We need a lid for the underside of a drone's hull, where the power board hangs. It keeps hose water out and comes off for service.

Datum: centre of the plane where it seats, z up. The hull offers four M3 threads on radius 79 mm, on both axes, and a foam gasket 5 mm wide, which stands 1 mm below the seat until it is pressed. The gasket's middle line is an octagon, 140 mm across flats, with flats facing the axes. The board is an octagon of 108 mm across flats; its screw heads reach z −11.3.

Leads leave through two rubber blocks, at 158° and 338° from the x axis. Each is 15 mm high and 26 mm wide at the top, narrows downwards by 5° on each side, and lies between radius 63 and 79, flush with the seat. The battery's strap passes at z −60. There is no load beyond the gasket's pressure and the water jet. Sun and rain are constant. 300 a year.

The cover has to press an endless gasket and clear the board, and otherwise only weighs. I mould it in ASA, which stands sun and rain, as a round bowl with a 2 mm wall.

The bowl is 139 mm across at the seat, so the board's corners, at radius 58 mm, pass the wall with more than 7 mm to spare, and the rubber blocks with 4.5 mm. Its sides draw in by 8°, which frees it from the mould easily, and a 16 mm radius rounds the bottom. It is 50 mm deep, which leaves 10 mm to the strap.

An octagonal flange, 2.5 mm thick, follows the gasket's full width. Four ears carry the screws outside the gasket, so no screw hole needs its own seal. Two notches take the rubber blocks. They open upwards to the seat, so the cover comes off without a lead being unsoldered or drawn through it, and the gasket closes over the blocks. The battery must be unplugged and taken out first: the cover has to drop more than 11.3 mm to pass the board's screw heads, and the strap leaves it 10 mm.

CAD program (CadQuery, mm):

```python
"""Belly cover."""

import math
import cadquery as cq

M3_CLEAR = 3.4
GASKET_W = 5
WELL_R = 56  # half of the square opening in the hull; it does not shape the cover
CHORDS = (WELL_R + 2, 70)
BELLY_D, BELLY_H, BELLY_WALL, BELLY_DRAFT, BELLY_EDGE_R = 139, 50, 2, 8, 16
BELLY_EAR_R, BELLY_FLANGE = 79, 2.5
LEAD_WAY_ANGLE, LEAD_WAY = 158, (26, 15)


def drafted(sketch, z0, z1, draft):
    """A prism from z0 to z1 that narrows toward z1."""
    plane = cq.Plane((0, 0, z0), (1, 0, 0), (0, 0, z1 - z0))
    return cq.Workplane(plane).placeSketch(sketch).extrude(abs(z1 - z0), taper=draft)


def around(shape, count=4, start=0):
    return [shape.rotate((0, 0, 0), (0, 0, 1), start + k * 360 / count) for k in range(count)]


def belly_skin(inset):
    r, h = BELLY_D / 2 - inset, BELLY_H - inset
    cone = cq.Solid.makeCone(
        r, r - h * math.tan(math.radians(BELLY_DRAFT)), h, cq.Vector(0, 0, 0), cq.Vector(0, 0, -1)
    )
    return cq.Workplane(obj=cone).faces("<Z").edges().fillet(BELLY_EDGE_R - inset)


def lead_way():
    way = drafted(cq.Sketch().rect(60, LEAD_WAY[0]), 0, -LEAD_WAY[1], 5)
    return way.translate((BELLY_D / 2, 0, 0))


def belly_flange():
    r = (CHORDS[1] + GASKET_W / 2) / math.cos(math.pi / 8)
    return drafted(cq.Sketch().regularPolygon(r, 8, 22.5).vertices().fillet(4), 0, -BELLY_FLANGE, 2)


def belly_ear():
    ear = drafted(cq.Sketch().rect(22, 11).vertices().fillet(5), 0, -BELLY_FLANGE, 2)
    return ear.translate((BELLY_EAR_R - 6, 0, 0))


def make_belly_cover():
    cover = belly_skin(0).union(belly_flange())
    for ear in around(belly_ear()):
        cover = cover.union(ear)
    cover = cover.cut(belly_skin(BELLY_WALL))
    for way in around(lead_way(), 2, LEAD_WAY_ANGLE):
        cover = cover.cut(way)
    screws = (
        cq.Workplane("XY")
        .polarArray(BELLY_EAR_R, 0, 360, 4)
        .circle(M3_CLEAR / 2)
        .extrude(BELLY_FLANGE, both=True)
    )
    return cover.cut(screws)


result = make_belly_cover()
```
